This closure seals a filling neck on a drone's chemical tank and is opened with wet gloves; 900 are needed a year. Measured from the neck's rim, the neck is 62 mm across and carries one turn of round thread, 1.2 mm high with 5 mm pitch, starting 7.5 mm below the rim; a foam ring of 52 x 65.4 mm, 3 mm thick, lies on the rim and seals when squeezed to 2.1 mm, and a rubber breather valve with a 9 mm head needs a 4 mm hole through 2.5 mm of material. The tank holds at most 0.04 bar, a plate lies 36 mm above the rim, and sun and crop chemicals reach all of it.

At 0.04 bar the neck's whole area gives only about 12 N, so grip and sealing decide the shape. PP stands the chemicals, but plain PP turns brittle in the sun and would crack, so the cap must be moulded in a UV-stabilised grade. 900 a year pay for a simple injection mould.

The top is 2.5 mm thick to suit the valve, and the skirt is about the same, so the part cools evenly. The skirt's bore starts at 64.6 mm, just over the neck's thread at 64.4. Its own ridge stands 0.8 mm inward and overlaps the neck's by 0.7 mm all round. The ridge is placed so that the flanks bear when the foam is at 2.1 mm.

Twenty-four ribs give wet gloves a hold. The skirt has 1.5° of draft outside and 1° inside. The valve's hole lies 14 mm off the middle, which leaves the centre free for the gate. The top stands 4.6 mm above the neck's rim, well under the plate.

The part in CadQuery (millimetres):

```python
"""Tank cap. Screws on the neck; z = 0 is its sealing face."""

import math
import cadquery as cq

NECK_TOP = 300
NECK_PITCH = 5
NECK_THREAD_Z = 292.5
LID_BORE = 64.6
LID_THREAD_DEPTH = 0.8
LID_D, LID_HEIGHT, LID_T, LID_RIBS = 70, 16, 2.5, 24
LID_VENT_X, LID_VENT_D = 14, 4
FLANK_STEP = 1.8  # from the neck's ridge down to the cap's, where their flanks bear
GASKET_SQUEEZED = 2.1


def half_section(*points):
    """A section of (radius, height) points, to be swept along the thread's helix."""
    return cq.Workplane("XZ").polyline(points).close()


def thread_ridge(d, depth, z):
    """One turn on a wall of that diameter, from a height upward; a negative depth stands inward."""
    r, root = d / 2, math.copysign(0.4, depth)
    path = cq.Wire.makeHelix(NECK_PITCH, NECK_PITCH, r, center=cq.Vector(0, 0, z))
    section = half_section((r - root, z - 1.7), (r + 0.95 * depth, z - 0.6), (r + depth, z + 0.6), (r - root, z + 1.7))
    return section.sweep(path, isFrenet=True)


rim = LID_T - LID_HEIGHT
base = cq.Workplane("XY", origin=(0, 0, rim))

cap = base.circle(LID_D / 2).extrude(LID_HEIGHT, taper=1.5).faces(">Z").edges().fillet(1.5)

rib = cq.Solid.makeCone(1.3, 0.9, LID_HEIGHT - 3)
ribs = (
    cq.Workplane("XY", origin=(0, 0, rim))
    .polarArray(LID_D / 2 - 0.4, 0, 360, LID_RIBS)
    .eachpoint(lambda loc: rib.moved(loc), True)
)
cap = cap.union(ribs)

bore = (
    cq.Workplane("XY", origin=(0, 0, rim))
    .circle(LID_BORE / 2 - rim * math.tan(math.radians(1)))
    .extrude(-rim, taper=1)
)
cap = cap.cut(bore)

cap = cap.union(thread_ridge(LID_BORE, -LID_THREAD_DEPTH, NECK_THREAD_Z - NECK_TOP - GASKET_SQUEEZED - FLANK_STEP))
cap = cap.faces(">Z").workplane(origin=(LID_VENT_X, 0, 0)).hole(LID_VENT_D)

result = cap
```
